Body of a small steering servo, between two covers. Heights are from its base, y from its middle; 50,000 a year.
- Seams at 3.1 and 24.5; chassis opening 41 x 20.5 mm.
- Motor, 17 dia x 18, upright at y = -10.15, front face at 21.1: boss 5 dia, two M1.6 threads at x = ±5, pinion 3.5 dia up to 25.0.
- Gear pins, 1.5 dia: at y = -1 from 21.6 up, at y = -10.15 from 26.4 up.
- First gear, 15.92 dia, round the first pin at 23.1 to 24.3; it meets the motor pinion. Its underside has a recess, 13 dia and 0.4 deep, and rests there.
- Second gear, 15.56 dia, round the other pin from 24.55 up; hollow underneath, 6.8 dia at the mouth, with a sleeve inside that rests at 28.4.
- Output bearing, bore 6, at y = 10.4 from 25.8 to 28.3; 100 N sideways at stall.
- Angle sensor, same axis: body 11 dia below 21.6, bush 3.9 dia and 5 long above, 2 mm screw at y = 2.8.
- Circuit board, top at 3.1; flat lead out at +y, 5.8 high, in a rubber grommet with a neck 6.4 x 2.9.
- Four 2 mm screws pass through at (±7.8, ±17.8).
- Gear centres within 0.03; up to 50 °C.

Motor and sensor hang below the gears, so I put one deck, 1.3 mm thick, across a sleeve open at both ends. It is injection moulded in PA6-GF30, which keeps the gear centres stiff, and every feature faces up or down so the mould opens straight. The sleeve is widest just under the upper seam and drafted half a degree; its side walls go from about 1.3 mm at the deck to 0.95 at the foot.

A hollow boss carries the bearing on a 5.99 journal, with the sensor's bush inside. At stall, 100 N x 4.15 mm bends it at the deck with less than 25 MPa. Its flank is cut back for the first gear.

The short pin must stand above the motor pinion, so a hood, 6.1 across and open toward the first gear, covers the pinion and carries a post for it. Pin sockets are 1.49 for a press fit. The screw tubes are cored from both ends. Gear centres are measured on the first shots and the steel corrected.

The part in CadQuery (millimetres):

```python
"""Middle case."""

import math
import cadquery as cq

CASE_L = 40.2
CASE_W = 20.2
CORNER_R = 1.5
DRAFT, SHORT_DRAFT = 0.5, 1.5  # deep walls, short walls
LOW_SEAM, HIGH_SEAM, SEAM_BREAK = 3.1, 24.5, 0.15
OUTPUT_Y = 10.4
MOTOR_CENTRES, OUTPUT_CENTRES = 9.15, 11.4  # from the middle pin
MESH_1_FACE, MESH_1_WHEEL_D = 1.2, 15.92  # motor to gear 1
MESH_2_FACE = 1.7  # gear 1 to gear 2
MESH_4_FACE = 4.6  # gear 3 to output


def lean(height, angle=DRAFT):
    """How far a drafted or bevelled face moves over a height."""
    return height * math.tan(math.radians(angle))


MIDDLE_Y = OUTPUT_Y - OUTPUT_CENTRES
MOTOR_Y = MIDDLE_Y - MOTOR_CENTRES
PRESS = 0.01
PUSH = 0.01
SLIP = 0.05
PLAY = 0.1
LEAD_IN = 0.3
INSIDE_R = 0.4
DECK_Z = 22.9
DECK_T = 1.3
DECK_UNDER_Z = DECK_Z - DECK_T
GEAR_GAP, DECK_GAP = 0.25, 0.2  # between faces that pass each other; under the rim of gear 1
GATE_RECESS = 0.4  # the gates of gears 1 to 3 lie this far under their faces
GEAR_1_Z = DECK_Z + DECK_GAP
SEAT_1_Z = GEAR_1_Z + GATE_RECESS
GEAR_2_Z = GEAR_1_Z + MESH_1_FACE + GEAR_GAP
GEAR_3_Z = GEAR_2_Z + MESH_2_FACE + GEAR_GAP
WHEEL_3_Z = GEAR_3_Z + MESH_4_FACE + GEAR_GAP
WHEEL_4_H = 5.3  # the output wheel reaches below its pinion, which backs its teeth
OUTPUT_Z = WHEEL_3_Z - GEAR_GAP - WHEEL_4_H
PIN_D = 1.5
PIN_BOSS_D = 3.5
LONG_PIN_Z = 21.6
SHORT_PIN_Z = 26.4
BEARING_BORE = 6
BEARING_W = 2.5
RING_RELIEF = 0.2
HUB_D = 7.3
KEY_Z = OUTPUT_Z + BEARING_W + RING_RELIEF
MOTOR_D = 17
MOTOR_L = 18
MOTOR_BOSS_D = 5
MOTOR_BOSS_H = 1.2
MOTOR_Z = LOW_SEAM + MOTOR_L
POT_D = 11
POT_H = 5
POT_BUSH_D = 3.9
POT_EAR_Y = -7.6
POT_EAR_T = 0.8
COVER_WALL = 1
CASE_WALL = 1.3
BASE_WALL = 1.05
LIP_T, LIP_H = 0.8, 0.9
POST_R = 1.9
TUBE_R = 2.1
HOOD_D, HOOD_BORE, HOOD_ROOF_Z, HOOD_ROOF = 6.1, 4.1, 25.4, 1
HOOD_POST_D, HOOD_FLAT, HOOD_TOP_Z = 4, 1.4, 28.4
RIB_T, DECK_RIB_T, DECK_RIB_H, LEDGE_X, PARTITION_H = 1.2, 1, 0.6, 7, 9
PARTITION_Y = MOTOR_Y + MOTOR_D / 2 + 2 * PLAY + RIB_T / 2
SEAT_WALL, SEAT_H = 1, 2
PARTING_Z = HIGH_SEAM - SEAM_BREAK
FOOT_L = CASE_L - 2 * lean(PARTING_Z - LOW_SEAM)
SENSOR_SCREW_D, SENSOR_SCREW_L = 2, 5
SCREW_X = 7.8
SCREW_Y = 17.8
SCREW_CLEAR_D, SCREW_PILOT_D = 2.2, 1.7
MOTOR_SCREW_X, MOTOR_SCREW_CLEAR_D = 5, 1.8
LEAD_Z = 5.8
GROMMET_Y = FOOT_L / 2 - BASE_WALL / 2
NOTCH_W = 6
NOTCH_H = 2.5
NOTCH_MOUTH = 7
NOTCH_Z = LEAD_Z - NOTCH_H / 2


def level(z, y=0):
    """A level workplane with its origin on the centre line."""
    return cq.Workplane("XY", origin=(0, y, z))


def cone(y, z, bottom_r, top_r, height, x=0):
    """An upright cone that stands on a height z."""
    return cq.Solid.makeCone(bottom_r, top_r, height, cq.Vector(x, y, z), cq.Vector(0, 0, 1))


def corner_blocks(z, radius, height, taper=0, size=9):
    """Four blocks that fill the corners of the case, rounded about the screws."""
    blocks = (
        cq.Sketch()
        .rarray(2 * (SCREW_X - radius) + size, 2 * (SCREW_Y - radius) + size, 2, 2)
        .rect(size, size)
        .reset()
        .vertices()
        .fillet(radius)
        .reset()
    )
    return level(z).placeSketch(blocks).extrude(height, taper=taper)


lip_w, lip_l = (size - 2 * (COVER_WALL + PLAY) for size in (CASE_W, CASE_L))
depth, hood_h, shoulder_h = DECK_UNDER_Z - LOW_SEAM, HOOD_ROOF_Z + HOOD_ROOF - DECK_Z, OUTPUT_Z - DECK_Z
foot_l = OUTPUT_CENTRES + POT_EAR_Y

# Sleeve: widest just under the upper seam, where the mould parts
waist = cq.Sketch().rect(CASE_W, CASE_L).vertices().fillet(CORNER_R).reset()
case = (
    level(PARTING_Z)
    .placeSketch(waist)
    .extrude(LOW_SEAM - PARTING_Z, taper=DRAFT)
    .faces("<Z")
    .edges()
    .chamfer(SEAM_BREAK)
    .union(level(PARTING_Z).placeSketch(waist).extrude(SEAM_BREAK, taper=45))
)

# Sunken gear deck, and four lips that locate the top cover
deck = (
    level(DECK_Z)
    .rect(lip_w - 2 * LIP_T, lip_l - 2 * LIP_T)
    .extrude(HIGH_SEAM - DECK_Z)
    .cut(corner_blocks(DECK_Z, TUBE_R, HIGH_SEAM - DECK_Z))
)
lips = (
    level(HIGH_SEAM)
    .rect(lip_w, lip_l)
    .rect(lip_w - 2 * LIP_T, lip_l - 2 * LIP_T)
    .extrude(LIP_H)
    .cut(corner_blocks(HIGH_SEAM, POST_R + LEAD_IN, LIP_H))
    .faces(">Z")
    .edges(">X or <X or >Y or <Y")
    .chamfer(LEAD_IN)
)
case = case.cut(deck).union(lips)

# Room for motor, sensor and board, with screw tubes, a partition and four ledges for the board
partition = level(DECK_UNDER_Z, PARTITION_Y).rect(CASE_W, RIB_T).extrude(-PARTITION_H, taper=DRAFT)
ledges = (
    level(DECK_UNDER_Z)
    .pushPoints([(x, y) for x in (-CASE_W / 2, CASE_W / 2) for y in (PARTITION_Y, OUTPUT_Y)])
    .rect(CASE_W - 2 * (LEDGE_X - lean(depth)), RIB_T)
    .extrude(-depth, taper=DRAFT)
)
room = (
    level(LOW_SEAM)
    .rect(CASE_W - 2 * CASE_WALL + 2 * lean(depth), CASE_L - 2 * CASE_WALL + 2 * lean(depth))
    .extrude(depth, taper=DRAFT)
    .faces(">Z")
    .edges()
    .fillet(INSIDE_R)
    .cut(corner_blocks(DECK_UNDER_Z, TUBE_R + lean(depth), -depth, taper=DRAFT))
    .cut(partition)
    .cut(ledges)
)
case = case.cut(room)

# Notch for the grommet, with a flared mouth
side = [(NOTCH_MOUTH / 2, LOW_SEAM), (NOTCH_W / 2 + lean(NOTCH_H), NOTCH_Z), (NOTCH_W / 2, NOTCH_Z + NOTCH_H)]
notch = (
    cq.Workplane("XZ", origin=(0, GROMMET_Y, 0))
    .polyline(side + [(-x, z) for x, z in reversed(side)])
    .close()
    .extrude(CASE_WALL, both=True)
)
case = case.cut(notch)

# Under the deck: motor seat, foot of the long pin, sensor seat and its screw boss
motor_seat_h = DECK_UNDER_Z - MOTOR_Z
case = (
    case.union(level(MOTOR_Z, MOTOR_Y).slot2D(2 * MOTOR_SCREW_X + 2 * POST_R, 2 * POST_R).extrude(motor_seat_h))
    .union(level(MOTOR_Z, MOTOR_Y).circle(MOTOR_BOSS_D / 2 + SEAT_WALL).extrude(motor_seat_h))
    .union(  # the foot runs on into the screw boss
        level(MOTOR_Z, MIDDLE_Y + foot_l / 2).slot2D(foot_l + PIN_BOSS_D, PIN_BOSS_D, 90).extrude(motor_seat_h)
    )
)
sensor_seat = (
    level(DECK_UNDER_Z, OUTPUT_Y)
    .circle(POT_D / 2 + PLAY + SEAT_WALL)
    .extrude(-SEAT_H)
    .union(level(DECK_UNDER_Z, OUTPUT_Y).rect(CASE_W - 2 * COVER_WALL, DECK_RIB_T).extrude(-SEAT_H))
    .cut(level(DECK_UNDER_Z, OUTPUT_Y).circle(POT_D / 2 + PLAY).extrude(-SEAT_H))
)
ear_y, ear_z = OUTPUT_Y + POT_EAR_Y, DECK_UNDER_Z - POT_H + POT_EAR_T
case = (
    case.union(sensor_seat)
    .union(cone(ear_y, ear_z, SENSOR_SCREW_D, SENSOR_SCREW_D + lean(POT_H), POT_H - POT_EAR_T))
    .cut(level(ear_z, ear_y).circle(SCREW_PILOT_D / 2).extrude(SENSOR_SCREW_L - POT_EAR_T + 0.5))
    .cut(cone(ear_y, ear_z, SCREW_CLEAR_D / 2, SCREW_PILOT_D / 2, LEAD_IN))
)

# On the deck: hollow boss for the lower bearing, cut back for gear 1; its ribs; the seat of gear 1
shoulder = cq.Workplane(obj=cone(OUTPUT_Y, DECK_Z, HUB_D / 2 + lean(shoulder_h), HUB_D / 2, shoulder_h)).cut(
    level(OUTPUT_Z, MIDDLE_Y).circle(OUTPUT_CENTRES - BEARING_BORE / 2 - SLIP).extrude(-shoulder_h, taper=DRAFT)
)
bearing_r, bearing_h = (BEARING_BORE - PUSH) / 2, BEARING_W - PLAY - LEAD_IN
case = (
    case.union(shoulder)
    .union(level(DECK_Z, OUTPUT_Y).rect(lip_w - LIP_T, DECK_RIB_T).extrude(DECK_RIB_H))
    .union(level(OUTPUT_Z, OUTPUT_Y).circle(bearing_r).extrude(bearing_h))
    .union(cone(OUTPUT_Y, OUTPUT_Z + bearing_h, bearing_r, bearing_r - LEAD_IN / 2, LEAD_IN))
    .union(level(DECK_Z, MIDDLE_Y).circle(PIN_BOSS_D / 2).extrude(SEAT_1_Z - DECK_Z))
)

# Hood over the motor pinion, open toward gear 1; its post carries the short pin
hood = cq.Workplane(obj=cone(MOTOR_Y, DECK_Z, HOOD_D / 2, HOOD_D / 2 - lean(hood_h, SHORT_DRAFT), hood_h)).cut(
    level(DECK_Z + hood_h, MIDDLE_Y)
    .circle(MESH_1_WHEEL_D / 2 + GEAR_GAP + lean(hood_h))
    .extrude(-hood_h, taper=DRAFT)
)
flat_x = math.sqrt((HOOD_POST_D / 2) ** 2 - HOOD_FLAT**2)
post = (
    level(HOOD_ROOF_Z, MOTOR_Y)
    .moveTo(-flat_x, HOOD_FLAT)
    .threePointArc((0, -HOOD_POST_D / 2), (flat_x, HOOD_FLAT))
    .close()
    .extrude(HOOD_TOP_Z - HOOD_ROOF_Z, taper=DRAFT)
)
case = case.union(hood).union(post)

# Bores for motor, sensor, pins and case screws
case = (
    case.cut(level(MOTOR_Z, MOTOR_Y).circle(HOOD_BORE / 2).extrude(HOOD_ROOF_Z - MOTOR_Z))
    .cut(level(MOTOR_Z, MOTOR_Y).circle((MOTOR_BOSS_D + SLIP) / 2).extrude(MOTOR_BOSS_H + PLAY))
    .cut(cone(MOTOR_Y, MOTOR_Z, (MOTOR_BOSS_D + LEAD_IN) / 2, (MOTOR_BOSS_D + SLIP) / 2, LEAD_IN))
    .cut(
        level(MOTOR_Z, MOTOR_Y)
        .pushPoints([(-MOTOR_SCREW_X, 0), (MOTOR_SCREW_X, 0)])
        .circle(MOTOR_SCREW_CLEAR_D / 2)
        .extrude(DECK_Z - MOTOR_Z)
    )
)
bore_h, bore_r = KEY_Z - DECK_UNDER_Z, (POT_BUSH_D + PLAY) / 2
case = case.cut(
    cone(OUTPUT_Y, DECK_UNDER_Z, bore_r + lean(bore_h) / 2, bore_r - lean(bore_h) / 2, bore_h)
).cut(cone(OUTPUT_Y, DECK_UNDER_Z, bore_r + LEAD_IN, bore_r - LEAD_IN, 2 * LEAD_IN))
for y, z, floor_z in ((MIDDLE_Y, SEAT_1_Z, LONG_PIN_Z), (MOTOR_Y, HOOD_TOP_Z, SHORT_PIN_Z)):
    case = case.cut(level(floor_z, y).circle((PIN_D - PRESS) / 2).extrude(z - floor_z)).cut(
        cone(y, z - LEAD_IN, (PIN_D - PRESS) / 2, (PIN_D + LEAD_IN) / 2, LEAD_IN)
    )
half = (HIGH_SEAM - LOW_SEAM) / 2  # two core pins meet in the middle of each tube
for x in (-SCREW_X, SCREW_X):
    for y in (-SCREW_Y, SCREW_Y):
        case = case.cut(
            cone(y, LOW_SEAM + half, SCREW_CLEAR_D / 2, SCREW_CLEAR_D / 2 + lean(half), half, x=x)
        ).cut(cone(y, LOW_SEAM, SCREW_CLEAR_D / 2 + lean(half), SCREW_CLEAR_D / 2, half, x=x))

result = case
```
